Oil reaches a spray head through a level nozzle body, but has to leave straight down, onto a line of bolts. This piece turns the corner. Datum: the nozzle's axis, and the face of the steel plate that the piece seats on.

- The nozzle body's M12 x 1 neck stands 11.4 out of the plate, with an oil way of 5 mm through it. Screwing it up must also clamp the parts behind the plate.
- The plate has a 4.1 mm hole, 12.5 above the axis.
- The bolts lie 27.4 in front of the plate. The spray tip has an M6 thread, 6 long, and must point down within a degree or so, whichever tip is fitted.
- A rubber skirt surrounds the space at a radius of 52, but is open below over 90 degrees, where the jet leaves.
- Oil at 4 bar, in short pulses; outdoors.
- Two on each trolley, 400 a year.

A tip that is itself bent would point wherever its thread happened to stop. I use a straight tip and fix the direction in the block instead: the M6 port is drilled parallel to the seat and square to the nozzle's axis, on the underside, 27.4 mm out, right over the bolts.

The block is also the nut for the nozzle's neck, with an M12 x 1 thread 13.5 deep, so the neck's 11.4 mm never bottoms before the parts are clamped. A 4 mm dowel pressed in 12.5 above the axis enters the plate and stops the block turning as the neck is tightened. The block reaches 20 up to hold it, but only 10 down, which keeps the tip high.

A 5 mm oil way joins the two threads. At 20 x 30 x 34 it is sawn from aluminium flat bar and machined in two set-ups, seat side first, then the tip's port.

CAD program (CadQuery, mm):

```python
"""Tip holder. It is the nozzle body's nut. Its dowel keeps its port, at -y, straight down, whichever tip is screwed in."""

from math import radians, tan
import cadquery as cq

Y = (0, 1, 0)
Z = (0, 0, 1)
BOLT_LINE = 100  # the fastening bolts stand so far from the rail's middle
SLIDE_T = 4
DISH_Y = 139
DISH_T = 0.8
HEAD_SPACER = 6
CUP_Y = DISH_Y - DISH_T - HEAD_SPACER
FOOT_Y = CUP_Y - DISH_T
NOZZLE_D = 12
OIL_WAY = 5
HOLDER_W, HOLDER_ABOVE, HOLDER_BELOW, HOLDER_L, HOLDER_THREAD = 20, 20, 10, 34, 13.5
DOWEL_IN = 7
DOWEL_UP = 12.5
DOWEL_SEAT = 3.98
HOLDER_Y = FOOT_Y - SLIDE_T
TIP_REACH = HOLDER_Y - BOLT_LINE
TIP_THREAD = 8


def at(point, axis=Z):
    """A place whose z points along axis."""
    return cq.Plane(origin=point, normal=axis).location


def turned(corners):
    """The body of a half section (radius, z) about z."""
    return cq.Workplane("XZ").polyline(corners).close().revolve(360, (0, 0), (0, 1))


def drilled(start, way, d, depth, thread=None, thread_depth=0):
    """A blind hole that ends in the drill's point, with its thread at the mouth."""
    mouth = [(thread / 2, 0), (thread / 2, thread_depth), (d / 2, thread_depth)] if thread else [(d / 2, 0)]
    body = turned([(0, 0), *mouth, (d / 2, depth), (0, depth + d / 2 * tan(radians(20)))])
    return cq.Workplane(obj=body.val().moved(at(start, way)))


TIP_PORT = (0, -HOLDER_BELOW, TIP_REACH)

holder = (
    cq.Workplane("XY", origin=(0, (HOLDER_ABOVE - HOLDER_BELOW) / 2, 0))
    .box(HOLDER_W, HOLDER_ABOVE + HOLDER_BELOW, HOLDER_L, centered=(True, True, False))
    .cut(drilled((0, 0, 0), Z, NOZZLE_D - 1, HOLDER_THREAD + 2, NOZZLE_D, HOLDER_THREAD))
    .cut(drilled((0, 0, 0), Z, OIL_WAY, TIP_REACH - 1))
    .cut(drilled(TIP_PORT, Y, OIL_WAY, HOLDER_BELOW + 3, 6, TIP_THREAD))
    .cut(drilled((0, DOWEL_UP, 0), Z, DOWEL_SEAT, DOWEL_IN + 1))
)

result = holder
```
